Job: the hinge of a small wing on a toy car. A child tilts the wing between 34 degrees down and 35 up, and it must stay there. Allow 6 g at 30 mm from the hinge.

The joint plane is the datum. On one side stands a fixed eye from 0.1 to 7.9 mm, with a 4.8 mm hole opened to 6.2 for 0.8 mm at both faces. On the other side is the wing's thin link, from 0 to 3.9 mm. Its hole is 6.2 wide to 0.9 mm, about 4.8 to 3.1 mm, then 6.2 again. The pin stays within both outer faces.

It goes in and comes out by hand, at 30 N at most, for about 50 rebuilds. Yearly need: 40,000.

The load is tiny, 0.006 x 9.81 x 30 = 1.8 N mm, so plain friction can hold the wing. I mould the pin in acetal with two ribs at 4.88 mm, which press in the 4.8 mm holes.

A 5.9 mm collar sits half in each piece's counterbore. The ends reach 7.85 and 3.85 mm, and both carry 5.1 mm lips that open in the outer counterbores.

The short end is the difficulty. A slot that stopped at the collar would leave its halves about 3 mm long, too stiff to close by 0.3 mm many times over. So that slot runs on through the collar to 1 mm past the joint plane, and the halves become nearly 5 mm long. The other end's slot starts at 2 mm, which leaves a 1 mm bridge to hold the pin together. The short end still strains most, so I would test that one first.

The model, in CadQuery:

```python
"""Wing pin. The short end's slot runs on through the collar, so that its halves are nearly as long as those of a full end."""

import math
import cadquery as cq

PITCH = 8
HALF = PITCH / 2
DRAFT = 0.6
SLOPE = math.tan(math.radians(DRAFT))
PIN_D, PIN_BORE, PIN_SHORT = 4.78, 3, 0.15
COLLAR_D, COLLAR_H = 5.9, 0.8
LIP_D, LIP_L, LIP_FLATS, LIP_LEAD, LIP_BACK = 5.1, 0.8, 2.4, 30, 35  # ramps in and out, in degrees to the axis
PIN_SLOT_W, PIN_SLOT_L, WING_SLOT = 1, 6, 1  # the last is how far the wing pin's short slot runs past the middle of its collar
RIB_D, RIB_W = 4.88, 0.8  # friction ribs, tight in the hole


def turned(points):
    """A solid of revolution: (x, radius) about X."""
    return cq.Workplane("XY").polyline(points).close().revolve(360, (0, 0, 0), (1, 0, 0))


def pin_slot(start, end):
    return (
        cq.Workplane("XY")
        .center((start + end) / 2, 0)
        .slot2D(end - start, PIN_SLOT_W)
        .extrude(HALF, both=True)
    )


def pin_end(length):
    """A slotted end with its half of the collar, two friction ribs and two low lips, which are ramped both ways: a thumb pushes it in, and a pinch pulls it out."""
    tip, rise = length - PIN_SHORT, (LIP_D - PIN_D) / 2
    lip, nose = tip - LIP_L, PIN_D / 2 - 0.1
    back, lead = rise / math.tan(math.radians(LIP_BACK)), (LIP_D / 2 - nose) / math.tan(math.radians(LIP_LEAD))
    lips = turned(
        [(lip, 0), (lip, PIN_D / 2), (lip + back, LIP_D / 2), (tip - lead, LIP_D / 2), (tip, nose), (tip, 0)]
    ).intersect(cq.Workplane("XY").box(2 * length, LIP_D + 1, LIP_FLATS))
    ribs = (
        cq.Workplane("YZ")
        .circle(RIB_D / 2)
        .extrude(lip + back)
        .intersect(cq.Workplane("XY").box(4 * length, RIB_D + 1, RIB_W))
    )
    body = turned(
        [(0, 0), (0, COLLAR_D / 2), (COLLAR_H, COLLAR_D / 2), (COLLAR_H, PIN_D / 2), (tip - lead, PIN_D / 2), (tip, nose - 0.1), (tip, 0)]
    )
    return (
        lips.union(ribs)
        .union(body)
        .cut(pin_bore(length))
        .cut(pin_slot(max(length - PIN_SLOT_L, 1), length + PIN_SLOT_W))
    )


def pin_bore(length):
    return turned([(0, 0), (0, PIN_BORE / 2 - SLOPE * length), (length, PIN_BORE / 2), (length, 0)])


def two_ended(first, second):
    return pin_end(first).union(pin_end(second).rotate((0, 0, 0), (0, 0, 1), 180))


result = two_ended(PITCH, HALF).cut(pin_slot(-HALF - PIN_SLOT_W, WING_SLOT))
```
